This arm carries a vacuum gripper for 10 kg beside a robot's wrist: from the wrist's axis (x = y = 0), the load of 169 N hangs at y = 94, which is 10 kg and the tool's own 1.4 kg, lifted at 5 m/s². The robot's face follows ISO 9409-1-50-4-M6, with a 31.5 H7 centring bore and a 6 mm dowel at 25 mm radius, and may lie up to 24 mm above the support (z = 0), which has M5 threads at x = ±7 and 4 mm dowels at x = 0, both at y = 62.5 and 125.5. From y = 34 on, a sliding lid passes over it at z = 11.3, and a throttle at x = -28.5, y = 94 needs room for an 8 mm box spanner; the tool must be light, and we make 1,500 a year.

The fits to the robot decide the process: spigot, bolt holes and dowel slot are milled in one set-up from 6061-T6 flat bar.

The tongue is 63 mm wide and 13 mm thick round the wrist. Its M6 bolts enter from below, in counterbores 6.5 mm deep. The spigot is 31.48 mm wide and 2.5 mm high. The dowel's place is a short radial slot, so it fixes only the angle and doesn't fight the spigot.

Toward the gripper the bar steps down to 11 mm, 0.3 mm under the lid, and narrows to 44 mm, which leaves 6.5 mm to the throttle's axis. A window of 30 x 46 mm saves weight and leaves two strips 7 mm wide. Where the window reaches its full width, the far screws' 84.5 N acts on 48.5 mm: 4,100 N mm / 282 mm³ = 14.5 MPa, small for this alloy.

The model, in CadQuery:

```python
"""Wrist flange."""

import math
import cadquery as cq


def both(*spots):
    """Each spot and its mirror images about the X and Y axes."""
    return sorted({(sx * x, sy * y) for x, y in spots for sx in (-1, 1) for sy in (-1, 1)})


CLEAR_M5 = 5.5
CLEAR_M6 = 6.6
SPOT_M5 = 9
SPOT_M6 = 11
DRILL_POINT = 140
DOWEL_PILOT = 3.8
DOWEL_FREE, DOWEL_ROOM = 4.03, 4.5  # diameter and depth of the holes for the support's dowels
REAM_LEAD = 0.6  # the pilot hole goes so far past the reamer
EDGE = 0.5  # chamfers and lead-ins
LENGTH = 200
WRIST_Y = -94
TONGUE_W, TONGUE_T, TONGUE_STEP, TONGUE_STEP_Y = 63, 13, 2, 23
WRIST_PCD, SPIGOT_D, SPIGOT_H = 50, 31.48, 2.5  # the spigot is 31.5 h7
RECESS_D, RECESS_H = 25, 6  # in the spigot, with a flat floor
WRIST_BOLT_SUNK = 6.5
WRIST_DOWEL, WRIST_SLOT_L, WRIST_SLOT_H = 6, 7.5, 7
SHANK_W, SHANK_TAPER, SHANK_END, SHANK_R = 44, (-54, -38), 38, 6  # under the lid
LIGHT_W, LIGHT_L, LIGHT_R = 30, 46, 6  # window in the shank
FLANGE_SCREW_SUNK = 5.5
LEG_Y = 31.5
FLANGE_SCREWS, FLANGE_DOWELS = [(x, s * LEG_Y) for x in (-7, 7) for s in (-1, 1)], both((0, LEG_Y))


def point_length(d):
    return d / 2 / math.tan(math.radians(DRILL_POINT / 2))


def reamed(d, depth, lead=0.3):
    """Cutter for a dowel hole that goes up from the XY plane."""
    pilot, pilot_depth = DOWEL_PILOT / 2, depth + REAM_LEAD
    return (
        cq.Workplane("XZ")
        .polyline([
            (0, 0),
            (d / 2 + lead, 0),
            (d / 2, lead),
            (d / 2, depth),
            (pilot, depth),
            (pilot, pilot_depth),
            (0, pilot_depth + point_length(DOWEL_PILOT)),
        ])
        .close()
        .revolve(360, (0, 0), (0, 1))
    )


def flange_blank():
    """About the wrist's axis."""
    wide, narrow = TONGUE_W / 2, SHANK_W / 2
    side = [(wide, 0), (wide, SHANK_TAPER[0] - WRIST_Y), (narrow, SHANK_TAPER[1] - WRIST_Y), (narrow, SHANK_END - WRIST_Y)]
    return (
        cq.Workplane("XY")
        .polyline(side + [(-x, y) for x, y in reversed(side)])
        .close()
        .extrude(TONGUE_T)
        .edges("|Z")
        .filter(lambda e: e.Center().y > 1)
        .fillet(SHANK_R)
        .union(cq.Workplane("XY").circle(wide).extrude(TONGUE_T))
    )


def on_flange(spots):
    return [(x, y - WRIST_Y) for x, y in spots]


WRIST_BOLTS = both((WRIST_PCD / 2 * math.cos(math.radians(45)),) * 2)
SHANK_T = TONGUE_T - TONGUE_STEP

flange = flange_blank().cut(
    cq.Workplane("XY", origin=(0, TONGUE_STEP_Y, SHANK_T))
    .box(LENGTH, LENGTH, TONGUE_T, centered=(True, False, False))
)

# spigot and its recess
flange = (
    flange.union(cq.Workplane("XY").circle(SPIGOT_D / 2).extrude(TONGUE_T + SPIGOT_H))
    .faces(">Z")
    .workplane(origin=(0, 0, 0))
    .hole(RECESS_D, RECESS_H)
    .faces(">Z")
    .edges()
    .chamfer(EDGE)
)

# slot for the wrist's dowel
flange = flange.cut(
    cq.Workplane("XY", origin=(0, -WRIST_PCD / 2, TONGUE_T))
    .slot2D(WRIST_SLOT_L, WRIST_DOWEL, 90)
    .extrude(-WRIST_SLOT_H)
)

# window
flange = flange.cut(
    cq.Workplane("XY", origin=(0, -WRIST_Y, 0))
    .box(LIGHT_W, LIGHT_L, TONGUE_T, centered=(True, True, False))
    .edges("|Z")
    .fillet(LIGHT_R)
)

# wrist bolts and dowels, from the underside
flange = (
    flange.faces("<Z")
    .workplane(origin=(0, 0, 0))
    .pushPoints(WRIST_BOLTS)
    .cboreHole(CLEAR_M6, SPOT_M6, WRIST_BOLT_SUNK)
)
for x, y in on_flange(FLANGE_DOWELS):
    flange = flange.cut(reamed(DOWEL_FREE, DOWEL_ROOM).translate((x, y, 0)))

# flange screws, from the top of the shank
flange = (
    flange.copyWorkplane(cq.Workplane("XY", origin=(0, 0, SHANK_T)))
    .pushPoints(on_flange(FLANGE_SCREWS))
    .cboreHole(CLEAR_M5, SPOT_M5, FLANGE_SCREW_SUNK)
)

result = flange
```
